We need a pivot pin that stands on a flat plate and holds one end of a linear actuator. Four a year: one at each end of the actuator, in two robots.

The actuator's end is 12 mm thick there, with an 8 mm cross hole; one end is an aluminium eye, the other a stainless steel tube. The hole's mid-length is 17 mm from the plate's face. The force reaches 650 N either way, parallel to the plate, and the joint swings very little. An M5 button screw, head 9.5 mm across, comes down the pin's axis into a thread in the plate, and its head must keep the actuator from coming off. One plate is phenolic laminate and the other aluminium. The place is wet.

The force acts 17 mm up, so the pin wants to tip: 650 N x 17 mm = 11 N m. The chamfer leaves 14.4 mm of the 15 mm base to bear, so the screw must clamp with at least 11 / 0.0072 = 1.5 kN, or the pin tips over its edge. An M5 gives that with room to spare. To keep the whole base closed takes more: the clamp's lever is then only (14.4² + 5.1²) / (8 x 14.4) = 2.03 mm, and 11 / 0.00203 = 5.4 kN. At a clamp of 4 kN the far edge starts to lift at 4000 x 2.03 / 17 = 480 N. At 650 N the pin still stands, but the edge works a little and can loosen the screw. The screw in the aluminium therefore gets threadlocker, and the one in the laminate, which also creeps, is retightened at each service.

The base is 10.5 mm high. Above it a 7.92 mm journal runs to 24 mm, which leaves 1.5 mm of play along the pin for the 12 mm end. The 5.1 mm bore thins the journal's wall to 1.4 mm. At the shoulder the lever is 6.5 mm, and the bending stress is 105 MPa. A 4 kN clamp adds 139 MPa, so the sum is near the yield of common aluminium. I therefore turn it from 42CrMo4 and nickel-plate it against the water. Steel also wears better against an aluminium eye.

The model, in CadQuery:

```python
"""Step post."""

import cadquery as cq

PIN_D = 8
PIN_BASE_D = 15
PIN_BORE = 5.1
STEP_POST = (10.5, 24)


def post(base, top):
    """An M5 screw clamps the post on its plate, and the screw's head keeps the actuator's eye on the journal."""
    journal = PIN_D / 2 - 0.04
    return (
        cq.Workplane("XY")
        .circle(PIN_BASE_D / 2)
        .extrude(base)
        .edges("%CIRCLE")
        .chamfer(0.3)
        .faces(">Z")
        .workplane()
        .circle(journal)
        .extrude(top - base)
        .faces(">Z")
        .edges()
        .chamfer(0.3)
        .faces(">Z")
        .workplane()
        .hole(PIN_BORE)
    )


result = post(*STEP_POST)
```
